This is the core of a prosthetic thumb's last segment, under a silicone sleeve 1.2 mm thick. It bends about 100 degrees on a 2.5 mm pin, which runs in two knurled bushes of 4 mm nominal diameter, between cheeks 9.4 mm apart. With that pin as datum, x toward the tip and z toward the thumb's back, two rods outside y = ±6.7 work it through a 2 mm pin at (x, z) = (2.6, -4.9). The rods' eyes are 4.4 mm across, and gripped things must touch the sleeve before they touch the eyes. At worst 54 N acts on the pad 20 mm out, and the rods then pull with about 380 N. Dry indoor use with some sweat; 40 a year.

A rounded, slightly curved body with a narrow tongue suits powder printing, and PA12 is tough enough: the rod pin bears on 2 by 9 mm, so 380 N gives 21 MPa.

The tongue is 9 mm wide, with 0.2 mm of air at each cheek, and has a radius of 5.5 mm about the joint. A lobe extends it round the rod pin. Behind the shoulders everything but the tongue is cut away, so that the tip can fold. Both holes are chamfered on the +y side only, which starts one bush. The other bush and the rod pin come in from -y, and start on their own tapered ends.

The body reaches 32 mm from the joint, ends in a dome and curves toward the palm from x = 17. Its pad swells to z = -7.8 at x = 15. With the sleeve on, that makes -9.0, while the rods' eyes reach only -7.1, so the silicone meets the glass first.

The part in build123d (millimetres):

```python
"""Thumb tip."""

import math
from bisect import bisect
from itertools import accumulate
from build123d import *

PIN_D = 2
MIDDLE_BUSH_D = 4
CRANK_R = 5.6
CRANK_AT = -52
TIP_OPEN = -3
TONGUE_R, TONGUE_HALF, CRANK_LOBE_R = 5.5, 4.5, 2.5
FACET_R, FACET_AT = 4.9, 125  # the flat on the back of a tongue
THUMB_TIP = [(2, -6.4, 6.4, -3.6, 5.4, 3), (8, -6.7, 6.7, -4.4, 5.4, 2.8), (15, -7, 7, -7.8, 4.7, 2.8), (32, -6, 6, -6.2, 3.4, 2.2)]  # its pad stands proud of the rods' eyes
TIP_BEND = (17, 72)  # from this x a tip curves toward the palm, at this radius
TIP_DOME = 5.5
THUMB_TIP_OPEN = -10
Y = Vector(0, 1, 0)
ADD = Mode.ADD
CUT = Mode.SUBTRACT


def section(x, y0, y1, z0, z1, n, mid, slope, side):
    """The outline across X at x: y0 to y1 wide at height mid, z0 to z1 high. n: 2 an ellipse, 3 full, 6 nearly square; (above, below) if they differ. Both halves lean in from mid by slope, the draft."""
    y, half, edges = (y0 + y1) / 2, (y1 - y0) / 2, []
    for high, power in zip((z1 - mid, z0 - mid), n if isinstance(n, tuple) else (n, n)):
        if abs(high) < 1e-6:
            edges.append(Edge.make_line((x, y1, mid), (x, y0, mid)))
            continue
        lean = min(slope * abs(high), 0.6 * half)
        turns = [k * math.pi / 400 for k in range(401)]
        rise = [abs(math.sin(t)) ** (2 / power) if 0 < k < 400 else 0 for k, t in enumerate(turns)]
        fine = [Vector(x, y + (half - lean * r) * math.copysign(abs(math.cos(t)) ** (2 / power), math.cos(t)), mid + high * r) for t, r in zip(turns, rise)]
        run = [0, *accumulate((b - a).length for a, b in zip(fine, fine[1:]))]
        spots = [(bisect(run, s := run[-1] * k / 12) - 1, s) for k in range(1, 12)]
        points = [fine[0], *(fine[i] + (fine[i + 1] - fine[i]) * ((s - run[i]) / (run[i + 1] - run[i])) for i, s in spots), fine[-1]]
        ways = [Vector(0, -lean, way * high).normalized() * (run[-1] / 12) for way in (1, -1)]
        edges.append(Edge.make_spline(points, ways, parameters=list(range(13)), scale=False))
    return Wire([edges[side < 0], Edge.make_line((x, y0, mid), (x, y1, mid))] if side else edges)


def rounded(s, depth, how):
    """Rows that close the end s over depth: a "dome", a barrel about "y" or "z" (which narrows at its tip, for draft), or "flat" with an edge of that radius."""
    x, y0, y1, z0, z1, n, mid = s
    y, out = (y0 + y1) / 2, []
    for f in (0.12, 0.2, 0.3, 0.4, 0.5, 0.6, 0.7, 0.8, 0.87, 0.93, 0.97, 0.99, 1):
        fy, fz = {"dome": (f, f), "y": (1, f), "z": (f, 1 - (1 - f) ** 4 * 1.3), "flat": (1, 1)}[how]
        edge = abs(depth) * (1 - f) * (how == "flat")
        out.append((x + depth * (1 - math.sqrt(1 - f * f)), y + (y0 - y) * fy + edge, y + (y1 - y) * fy - edge, mid + (z0 - mid) * fz + edge, mid + (z1 - mid) * fz - edge, n, mid))
    return out


def even(rows):
    """Rows at even steps, on curves that pass through the given ones and never overshoot them: a loft through uneven sections bulges."""
    flat = [(*r[:5], *(r[5] if isinstance(r[5], tuple) else (r[5], r[5])), r[6]) for r in rows]
    steps = [math.hypot(b[0] - a[0], max(abs(v - u) for u, v in zip(a[1:5], b[1:5]))) for a, b in zip(flat, flat[1:])]
    rates = [[(v - u) / h for u, v in zip(a, b)] for a, b, h in zip(flat, flat[1:], steps)]
    slopes = [rates[0], *([2 * p * q / (p + q) if p * q > 0 else 0 for p, q in zip(a, b)] for a, b in zip(rates, rates[1:])), rates[-1]]
    out, count = [], min(max(round(sum(steps) / 7), 30), 44)
    for i in range(count):
        s, k = i * sum(steps) / (count - 1), 0
        while k < len(steps) - 1 and s > steps[k]:
            s, k = s - steps[k], k + 1
        t, h = s / steps[k], steps[k]
        r = [(1 + 2 * t) * (1 - t) ** 2 * a + t * (1 - t) ** 2 * h * p + t * t * (3 - 2 * t) * b + t * t * (t - 1) * h * q for a, b, p, q in zip(flat[k], flat[k + 1], slopes[k], slopes[k + 1])]
        out.append((*r[:5], (r[5], r[6]), r[7]))
    return out


def laid(rows, wall, start, end, past):
    rows = [(*r[:5], r[5] if len(r) > 5 else 2.5, r[6] if len(r) > 6 else (r[3] + r[4]) / 2) for r in rows]
    if wall:
        slope = lambda k, i: (rows[min(k + 1, len(rows) - 1)][i] - rows[max(k - 1, 0)][i]) / (rows[min(k + 1, len(rows) - 1)][0] - rows[max(k - 1, 0)][0])
        rows = [(r[0], *(r[i] + wall * math.hypot(1, slope(k, i)) * (1 if i % 2 else -1) for i in range(1, 5)), *r[5:]) for k, r in enumerate(rows)]
    for way, how in ((1, start), (-1, end)):
        first, rest = (rows[0], rows[1:]) if way > 0 else (rows[-1], rows[-2::-1])
        first = (first[0] + way * (wall if how else -past * bool(wall)), *first[1:])
        rows = ((rounded(first, way * max(how[0] - wall, 1), how[1]) if how else [first]) + rest)[::way]
    return even(rows)


def body(rows, wall=0.0, start=None, end=None, side=0, past=1.0, draft=0, at=Plane.XY, bend=(0, math.inf)):
    """A smooth solid along X through rows (x, y0, y1, z0, z1, n, mid); n and mid may be left off; mid = z0 (a flat bottom) is for solid bodies with square or dome ends only.
    start, end: (depth, "dome", "y", "z" or "flat") closes that end inside the first or last x, round or with an edge radius, and the next row lies further in than depth; None cuts it square and leaves it open.
    With wall: the room inside, which runs past an open end. side: 1 or -1 gives only what lies above or below mid; a room then reaches 1 past it, so that a half shell is the one less the other. at: where X, Y and Z lie. bend: from which x, and at what radius, it curves down."""
    drop = lambda r: max(r[0] - bend[0], 0) ** 2 / (2 * bend[1])
    rows = [(*r[:3], r[3] - drop(r), r[4] - drop(r), r[5], r[6] - drop(r) - side * bool(wall)) for r in laid(rows, wall, start, end, past)]
    near = [(rows[max(k - 1, 0)], rows[min(k + 1, len(rows) - 1)]) for k in range(len(rows))]
    steep = [min(math.hypot(1, max(abs(b[1] - a[1]), abs(b[2] - a[2])) / (b[0] - a[0])), 4) for a, b in near]
    return Solid.make_loft([at * section(*r, math.tan(math.radians(draft)) * s, side) for r, s in zip(rows, steep)])


def polar(r, degrees, centre=(0, 0)):
    return centre[0] + r * math.cos(math.radians(degrees)), centre[1] + r * math.sin(math.radians(degrees))


def heading(a, b):
    return math.degrees(math.atan2(b[1] - a[1], b[0] - a[0]))


def closed(corners):
    """A face through corners that are a point, or an arc as three points."""
    edges = []
    for here, after in zip(corners, corners[1:] + corners[:1]):
        if len(here) == 3:
            edges.append(Edge.make_three_point_arc(*here))
        if (Vector(here[-1]) - Vector(after[0])).length > 1e-6:
            edges.append(Edge.make_line(here[-1], after[0]))
    return Face(Wire(edges))


def outline(*points):
    """A polygon; a third number rounds that corner."""
    corners = []
    for k, p in enumerate(points):
        at = Vector(p[:2])
        if len(p) == 2 or not p[2]:
            corners.append([at])
            continue
        u, v = ((Vector(q[:2]) - at).normalized() for q in (points[k - 1], points[(k + 1) % len(points)]))
        half = math.acos(u.dot(v)) / 2
        corners.append([at + u * (p[2] / math.tan(half)), at + (u + v).normalized() * (p[2] / math.sin(half) - p[2]), at + v * (p[2] / math.tan(half))])
    return closed(corners)


def oblong(u0, u1, v0, v1, r=0):
    return outline((u0, v0, r), (u1, v0, r), (u1, v1, r), (u0, v1, r))


def belt(*circles):
    """The outline that runs anticlockwise round circles (u, v, r): r under 0 is a hollow, 0 a corner."""
    normals = [heading(a, b) - 90 + math.degrees(math.asin((a[2] - b[2]) / math.dist(a[:2], b[:2]))) for a, b in zip(circles, circles[1:] + circles[:1])]
    corners = []
    for k, (u, v, r) in enumerate(circles):
        turn = (normals[k] - normals[k - 1]) % 360 - 360 * (r < 0)
        corners.append([polar(r, normals[k - 1] + turn * f, (u, v)) for f in ((0, 0.5, 1) if r else (0,))])
    return closed(corners)


def along_y(sketch, y0, y1, mode=ADD, at=Pos()):
    extrude(at * (Plane.XZ.offset(-y0) * sketch), y1 - y0, dir=way(at, Y), mode=mode)


def point(frame, *p):
    return (frame * Pos(*p)).position


def way(frame, v):
    return point(frame, Vector(v)) - frame.position


def facing(at, z):
    """The place of a round piece that stands at a point with its axis along z."""
    return Plane(at, z_dir=z).location


def boss(at, along, d, length, mode=ADD):
    with Locations(facing(at, along)):
        Cylinder(d / 2, length, align=(Align.CENTER, Align.CENTER, Align.MIN), mode=mode)


def bore(at, along, d, depth):
    boss(at, along, d, depth, CUT)


def cone(at, along, d0, d1, depth):
    with Locations(facing(at, along)):
        Cone(d0 / 2, d1 / 2, depth, align=(Align.CENTER, Align.CENTER, Align.MIN), mode=CUT)


def lead_in(at, along, d, by=0.3):
    cone(at, along, d + 2 * by, d, by)


CRANK, THUMB_CRANK = (polar(CRANK_R, CRANK_AT + bend) for bend in (TIP_OPEN, THUMB_TIP_OPEN))
rows = THUMB_TIP
crank = THUMB_CRANK

with BuildPart() as p:
    add(body(rows, end=(TIP_DOME, "dome"), bend=TIP_BEND))
    along_y(outline((0, -12), (6, -12), (6, -3), (4.4, -1), (4.4, 2), (5.2, 8), (0, 8)), -10, 10, CUT)
    along_y(belt((0, 0, TONGUE_R), (*crank, CRANK_LOBE_R), (8, -2.5, 0), (8, 4.2, 0)), -TONGUE_HALF, TONGUE_HALF)
    along_y(Rot(0, 0, FACET_AT) * oblong(FACET_R, TONGUE_R + 1, -3, 3), -10, 10, CUT)
    for (x, z), d in (((0, 0), MIDDLE_BUSH_D), (crank, PIN_D)):
        bore((x, -10, z), Y, d, 20)
        lead_in((x, TONGUE_HALF, z), -Y, d)

result = p.part
```
